Please design the outer sleeve of a hand-held fibre cleaner, 200,000 a year. It is the grip, at most 32 x 20 mm, and guides a nozzle. Count from the nozzle's axis at the nose: x right, y rearward, z up.

- Nozzle: 6.5 mm across, 7.4 mm behind y 7; slides 12 mm rearward through the nose.
- Mechanism: enters from the tail and fills x -18 to 7, z -7 to 7 at y 20, and up to 0.7 mm more a side at y 97. Its long edges are bevelled by 0.9 mm. Its own end wall closes the tail, meeting your sides at y 97 and your top and bottom at y 103.7.
- Two catches on the mechanism, at x -9.1 and -1.9, spring downward by 0.8 mm into your floor. Their barbs are 3.4 mm square, with the rear face at y 98, and push rearward with 100 N together. Each catch also has a flat pad, 6 mm wide from y 94 to 99, that lies just above your floor round the barb.
- A tether's barb, 2 mm across when folded, enters the nose at x -7.2 and opens behind a face at y 6.
- Labels: 8 x 37.5 mm on top, 40 x 9 mm on the right side.

It is used in dusty cabinets.

A single sleeve keeps seams off the grip and needs no screws. I mould it in ABS, in a tool whose halves part at the nozzle's axis, with one long core drawn out of the tail. The core needs 0.5° of draft, so the wall grows from 1.2 mm at the tail to about 1.9 mm at y 20.

Outside it is 29 x 18 mm with 1.8 mm chamfers, which leaves flat faces for both labels. The nose narrows toward the nozzle and has a slanting flat on the left, where the 2.2 mm tether hole comes out. The nozzle runs in a 6.7 mm bore, 0.1 mm clear all round.

The catches get windows 3.8 mm square in the floor, in line with the mould's opening and too small for a fingertip. The catches' pads cover them from inside against dust. At 100 N the barbs press on their edges with 18 MPa (two faces of 3.4 x 0.8 mm), which ABS bears. A shallow blind pocket in the right side needs a small slide.

The model, in CadQuery:

```python
"""Body."""

from math import cos, radians, sin, tan
import cadquery as cq

draft, core_draft = 0.6, 0.5
wall = 1.2
play = 0.1
body_length, body_left, body_right, half_height = 105.5, -20, 9, 9
bevel = 1.8
nose_length, nose_half, nose_bevel, nose_bore = 28, 3.9, 2.3, 6.7
nose_corner = (-18, 11)
tail_r = 12
tether_x, tether_hole = -7.2, 2.2
tail_wall, seam_y = bevel, 97  # the mechanism's end wall closes the body's open tail, with its seam on the chamfer's edge
pocket, pocket_y, pocket_depth = (3, 8), 37, 0.8  # in the right side, ahead of the label
nose_wall, room_y, room_bevel = 6, 20, 0.9
room_nose = [(nose_wall, -9.5, 4.2, 4.3), (12, -16.3, 5.6, 5.7)]  # y, left, right, half height
floor_z = -5.8
catch_xs = (-9.1, -1.9)
catch_y = 98
catch_window = 3.8


def outline(plane, points):
    """A closed polygon on a plane."""
    return cq.Wire.makePolygon([plane.toWorldCoords(p) for p in points], close=True)


def nose_section(y):
    """How far the nose has narrowed from each side, and its chamfer there."""
    share = (1 - y / nose_length) ** 2
    return (half_height - nose_half) * share, bevel + (nose_bevel - bevel) * share


def outer_form():
    """The outside of body and tail wall together."""
    slope = tan(radians(draft))
    nose_start = cq.Vector(-nose_half, 0, 0)
    flat = cq.Vector(nose_corner[0], nose_corner[1], 0) - nose_start

    behind_nose = cq.Workplane("XY", origin=(0, nose_length, 0)).box(
        2 * body_length, 2 * body_length, 4 * half_height, centered=(True, False, True)
    )
    form = (
        cq.Workplane("XY")
        .moveTo(body_left, 0)
        .lineTo(body_right, 0)
        .lineTo(body_right, body_length - tail_r)
        .tangentArcPoint((body_right - tail_r, body_length), relative=False)
        .lineTo(body_left + tail_r, body_length)
        .tangentArcPoint((body_left, body_length - tail_r), relative=False)
        .close()
        .extrude(half_height, taper=draft)
        .faces(">Z")
        .edges()
        .chamfer(bevel)
        .intersect(behind_nose)
    )

    sections = []
    for y in [nose_length * k / 4 for k in range(5)]:  # rounded nose
        fall, edge = nose_section(y)
        x0, x1, top = body_left + fall, body_right - fall, half_height - fall
        inset = top * slope
        across, down = edge * sin(radians(draft)), edge * cos(radians(draft))
        points = [
            (x0, 0),
            (x1, 0),
            (x1 - inset + across, top - down),
            (x1 - inset - edge, top),
            (x0 + inset + edge, top),
            (x0 + inset - across, top - down),
        ]
        sections.append(outline(cq.Plane.named("XZ", (0, y, 0)), points))
    nose = cq.Solid.makeLoft(sections)

    sections = []
    for share in (-0.2, 0.3, 0.8, 1.3):  # slanting flat on the left, with its chamfer
        corner = nose_start + flat * share
        fall, edge = nose_section(corner.y)
        shoulder = half_height - fall - edge
        points = [(0, 0), (-shoulder * slope, shoulder), (-3, shoulder + 5), (12, shoulder + 5), (12, 0)]
        sections.append(outline(cq.Plane(corner, cq.Vector(-flat.y, flat.x, 0), flat), points))
    slant = cq.Solid.makeLoft(sections)

    return form.union(nose).cut(slant).mirror("XY", union=True)


def room_half(y):
    return half_height - wall - (body_length - y) * tan(radians(core_draft))


def room():
    """The hollow of the body, as its long core leaves it."""
    straight = [
        (y, body_left + half_height - room_half(y), body_right - half_height + room_half(y), room_half(y))
        for y in (room_y, body_length + tail_r)
    ]
    sections = []
    for y, x0, x1, half in room_nose + straight:
        points = [
            (x0 + room_bevel, -half),
            (x1 - room_bevel, -half),
            (x1, -half + room_bevel),
            (x1, half - room_bevel),
            (x1 - room_bevel, half),
            (x0 + room_bevel, half),
            (x0, half - room_bevel),
            (x0, -half + room_bevel),
        ]
        sections.append(outline(cq.Plane.named("XZ", (0, y, 0)), points))
    return cq.Solid.makeLoft(sections, True)


def sleeve_plan():
    """What the body covers, seen from above; the mechanism's end wall closes the rest."""
    return (
        cq.Sketch()
        .push([((body_left + body_right) / 2, body_length / 2 - tail_wall)])
        .rect(body_right - body_left - 2 * tail_wall, body_length)
        .reset()
        .vertices()
        .fillet(tail_r - tail_wall)
        .reset()
        .push([(0, seam_y - body_length)])
        .rect(body_length, 2 * body_length)
        .reset()
        .clean()
    )


sleeve = cq.Workplane("XY", origin=(0, 0, -2 * half_height)).placeSketch(sleeve_plan()).extrude(4 * half_height)
bores = (
    cq.Workplane("XZ")
    .circle(nose_bore / 2)
    .moveTo(tether_x, 0)
    .circle(tether_hole / 2)
    .extrude(-nose_wall)
)
label_pocket = cq.Workplane("YZ", origin=(body_right, pocket_y, 0)).rect(*pocket).extrude(-pocket_depth)

# windows for the mechanism's catches
half, edge = catch_window / 2, catch_y + 2 * play
windows = (
    cq.Workplane("XY", origin=(0, 0, floor_z))
    .pushPoints([(x, edge - half) for x in catch_xs])
    .rect(catch_window, catch_window)
    .extrude(-2 * half_height - floor_z)
)

body = outer_form().intersect(sleeve).cut(room()).cut(bores).cut(label_pocket).cut(windows)

result = body
```
